Wanted: one plain bearing for all the finger joints of a robot hand, 2,600 a year.

Each joint is a metal tongue that rocks between the cheeks of a fork on a hardened 2 mm m6 pin. The tongue has a reamed 3 mm hole right through, with a 0.3 mm chamfer at each mouth, and takes one bearing from each side. Measured from the tongue's side face, the cheek stands 0.35 mm outward, and the bearing must also keep the tongue from rubbing on it. Inward, it may reach 1.75 mm; a moving link passes beyond that. The smallest tongue is rounded 2.6 mm about the pin.

A bearing carries up to 350 N standing still and about 130 N while rocking through as much as 85 degrees, slowly. The room is dry; nobody will oil the joints often. The two bores of a joint must line up.

A loose side washer for a gap of 0.35 mm would be awkward to fit, so the bush gets a flange instead. It is 0.25 mm thick, which leaves 0.1 mm to the cheek, and 4.4 mm across, inside the smallest tongue's 5.2.

The sleeve is 1.5 mm long. At 350 N it sees 350 / (2 x 1.5) = 117 MPa, and 43 MPa while moving. That is high for a plain bearing, so I choose phosphor bronze, which stands it at slow rocking if it is greased. Solid bronze holds no oil of its own, so the bores and flanges get grease when the joint is put together, after the bond has set; wear, and how long the grease lasts, are to be tested.

A press fit would close so small a bore. I therefore make the outside 2.97 mm, 0.03 under its hole, and bond the bushes in pairs on a pin, so that the bores keep their 2.03 mm and their line. Chamfers on the flange lead the tongue into its fork and the pin into the bore. All of it is turned from bar.

CAD program (CadQuery, mm):

```python
"""Bush."""

import cadquery as cq

PIN_FREE = 2.03
BUSH = dict(bore=PIN_FREE, seat=3, fit=-0.03, length=1.5, flange=4.4, rim=0.25)  # bonded in pairs on a pin, so that the bores keep their size and line
EYE_LEAD = 0.15


def bush_profile(size):
    """The flange's chamfers lead the tongue into its fork, and the pin into the bore."""
    bore, seat, flange, rim, lead = size["bore"] / 2, (size["seat"] + size["fit"]) / 2, size["flange"] / 2, size["rim"], EYE_LEAD
    outside = [(seat - 0.15, -size["length"]), (seat, 0.3 - size["length"]), (seat, 0), (flange, 0), (flange, rim - lead), (flange - lead, rim)]
    return [(bore, -size["length"]), *outside, (bore + lead, rim), (bore, rim - lead)]


size = BUSH

result = cq.Workplane("XZ").polyline(bush_profile(size)).close().revolve(360, (0, 0), (0, 1))
```
